This part closes the tail of a small oil damper for good. The steel tube is 12 mm outside and 9.5 mm in the bore, with a socket 10.5 mm across and 1.2 mm deep at its end. Behind the part sits a brass end fitting with a flat face reaching 3.1 mm from the axis and an M3 thread tapped 6 mm deep.

Inside, a return spring 8.6 mm across must stand centred. The oil goes in through this part after everything else is closed, and a 1.5 mm steel ball then shuts the way in, backed by the fitting. Oil pressure reaches 16.5 MPa, a push of about 1,160 N toward the fitting. 30,000 a year; no leakage.

A welded joint needs no seal at 16.5 MPa, so the plug is C10C, which both welds and cold-heads well. Heading forms cap, cup and stud with little waste; the M3 thread is rolled and the fill hole drilled.

- **Spigot:** 10.4 mm across and 1 mm long. It centres the plug in the socket and stops 0.2 mm short of its floor, so the cap seats on the tube's end for welding.
- **Cup:** 9 mm across, to centre the 8.6 mm spring. Its floor is 2 mm thick and rests on the fitting, which takes the push.
- **Stud:** 5 mm long, so it doesn't bottom in the 6 mm thread.
- **Fill hole:** 1.4 mm, so the 1.5 mm ball presses in. At 2.6 mm off the axis it clears the stud by 0.4 mm, and the ball's centre still lies under the fitting's face.

CAD program (CadQuery, mm):

```python
"""End plug. The face that meets the tube lies at z = 0."""

import cadquery as cq

THREAD = 3
STUD_L = 5
TUBE_D = 12
PLUG_H, PLUG_R = 3, 2.5
EDGE = 0.3
COUNTERBORE = 10.5
SPIGOT_D = COUNTERBORE - 0.1
SPIGOT_L = 1
CUP_D, CUP_DEEP = 9, 1  # in the plug, centres the spring
FILL_D = 1.4
FILL_AT = 2.6

spigot = cq.Workplane("XY").circle(SPIGOT_D / 2).extrude(SPIGOT_L)
stud = cq.Workplane("XY").circle(THREAD / 2).extrude(-(PLUG_H + STUD_L))

plug = (
    cq.Workplane("XY")
    .circle(TUBE_D / 2)
    .extrude(-PLUG_H)
    .faces("<Z")
    .edges()
    .fillet(PLUG_R)
    .union(spigot)
    .union(stud)
    .faces("<Z")
    .edges()
    .chamfer(EDGE)
    .faces(">Z")
    .workplane(origin=(0, 0, 0))
    .hole(CUP_D, SPIGOT_L + CUP_DEEP)
    .faces(">Z")
    .workplane(origin=(0, 0, 0))
    .pushPoints([(0, FILL_AT)])
    .hole(FILL_D)
)

result = plug
```
